A stage's table turns on four small crossed-roller bearings. This part joins one bearing's inner ring to the table. Datum: the inner ring's upper face, z up.

- Inner ring: bore 15 mm, 5 mm wide, 18.7 mm across its face. It is clamped from below by a washer with one central M3 screw, whose spigot rises to z −4.3. The screw reaches z 0.5.
- Around it, a fixed retainer with a 22.5 mm hole reaches up to z 4.
- Table: underside z 6.8, register 21 mm in diameter with its floor at z 9.8 and a 0.8 mm chamfer at its mouth. Four M3 screws on a 15 mm circle enter by 4.3 mm. A 3 mm pin, 6.5 mm from the axis and midway between two screws, projects 2 mm.
- All four supports must be equally high within 0.005 mm, though the modules below them vary.
- Load: 100 N down, 335 N sideways in a jam.
- Yearly need: 800.

Height is the hard requirement, so the top face is ground last, to the measured height of its own module. That is cheaper than holding every piece beneath it to microns.

The body is turned from stainless 303, which cuts freely and needs no coating on its fits. Journal and shoulder are cut in one chucking, and the 15 mm journal is ground to k5. It is 4 mm long, 1 mm short of the ring, so the washer clamps the ring and not the hub. The 18.5 mm shoulder stays on the inner ring. Above it the body widens to 20.95 mm, which fits the register and clears the retainer by 0.8 mm all round.

No wheel can grind a sharp corner between journal and shoulder; the ring's own corner is broken by only 0.2 mm, so a fillet left there can hold the ring off the shoulder. The journal therefore has an undercut at the shoulder, 1 mm wide and 0.2 mm deep, in which the wheel runs out. With the 0.3 mm chamfer at its end, 4 − 1 − 0.3 = 2.7 mm of ground journal centre the ring.

335 N at 8.3 mm above the shoulder bends the journal with 335 × 8.3 / 331 = 8 MPa, and with 9 MPa at the undercut, 14.6 mm across. A 0.8 mm chamfer on the rim and on the 3.1 mm pin hole helps the table find its place.

The model, in build123d:

```python
"""Swivel hub. z = 0 is the shoulder on the inner ring; the journal is k5. The top is ground to suit its module, so that all four stand equally high within 0.005."""

from math import cos, radians, sin
from build123d import *

PITCH = {1.6: 0.35, 2: 0.4, 2.5: 0.45, 3: 0.5, 4: 0.7, 5: 0.8}
RUN_OUT = 2  # pitches of drilled hole under a blind thread
POINT = 0.3  # length of a 118 degree drill point over its diameter
LEAD_IN = 0.3
PLATE_GAP = 50
SWIVEL_BORE = 15
SWIVEL_W = 5
SWIVEL_Z = 38.2
HUB_D, HUB_SHOULDER, HUB_NECK, HUB_JOURNAL, HUB_RECESS = 21, 18.5, 1, 4, 3
HUB_UNDERCUT_W, HUB_UNDERCUT = 1, 0.2  # width and depth; the grinding wheel runs out in it, so that no fillet holds the ring off the shoulder
HUB_LEAD_IN = 0.8  # with the register's own chamfer, the table draws in a hub that stands 1.6 mm or 8 degrees off
HUB_H = PLATE_GAP + HUB_RECESS - SWIVEL_Z - SWIVEL_W
HUB_PCD = 15
HUB_TAP, HUB_CENTRE_TAP = 5.1, 5.5
CLOCK_R = 6.5
CLOCK_ANGLE = 45
CLOCK_HOLE = 3.1
CLOCK_DEPTH = 3
CLOCK_AT = (CLOCK_R * cos(radians(CLOCK_ANGLE)), CLOCK_R * sin(radians(CLOCK_ANGLE)))
PILOT_PLAY = 0.05  # off the hub's diameter, for its fit in the table's register
ON_FLOOR = (Align.CENTER, Align.CENTER, Align.MIN)
HANGING = (Align.CENTER, Align.CENTER, Align.MAX)


def level(z):
    return Plane.XY.offset(z)


def underside(z, points):
    """Places on a face that looks down."""
    return [Location((x, y, z), (180, 0, 0)) for x, y in points]


def cross_pattern(circle):
    return [(circle / 2, 0), (0, circle / 2), (-circle / 2, 0), (0, -circle / 2)]


def drilled(d, depth):
    Cylinder(d / 2, depth, align=HANGING, mode=Mode.SUBTRACT)


def seat(d, depth, lead=LEAD_IN):
    """A bore with a lead-in chamfer."""
    drilled(d, depth)
    Cone(d / 2, d / 2 + lead, lead, align=HANGING, mode=Mode.SUBTRACT)


def tapped(d, depth):
    """A blind thread and the drilled hole under it."""
    drilled(d, depth)
    drilled(d - PITCH[d], depth + RUN_OUT * PITCH[d])


def rims(part, d, *heights):
    """The circular edges of diameter d at these heights."""
    return [e for e in part.edges().filter_by(GeomType.CIRCLE)
            if abs(e.radius - d / 2) < 1e-3 and any(abs(e.arc_center.Z - z) < 1e-3 for z in heights)]


with BuildPart() as hub:
    Cylinder(SWIVEL_BORE / 2 - HUB_UNDERCUT, HUB_UNDERCUT_W, align=HANGING)
    with Locations(level(-HUB_UNDERCUT_W)):
        Cylinder(SWIVEL_BORE / 2, HUB_JOURNAL - HUB_UNDERCUT_W, align=HANGING)
    Cylinder(HUB_SHOULDER / 2, HUB_NECK, align=ON_FLOOR)
    with Locations(level(HUB_NECK)):
        Cylinder((HUB_D - PILOT_PLAY) / 2, HUB_H - HUB_NECK, align=ON_FLOOR)
    chamfer(rims(hub, SWIVEL_BORE, -HUB_JOURNAL), LEAD_IN)
    chamfer(rims(hub, HUB_D - PILOT_PLAY, HUB_H), HUB_LEAD_IN)
    with Locations(level(HUB_H)):
        with Locations(cross_pattern(HUB_PCD)):
            tapped(3, HUB_TAP)
        with Locations(CLOCK_AT):
            seat(CLOCK_HOLE, CLOCK_DEPTH, HUB_LEAD_IN)
            with Locations(level(-CLOCK_DEPTH)):
                Cone(0, CLOCK_HOLE / 2, POINT * CLOCK_HOLE, align=HANGING, mode=Mode.SUBTRACT)
    with Locations(underside(-HUB_JOURNAL, [(0, 0)])):
        tapped(3, HUB_CENTRE_TAP)

result = hub.part
```
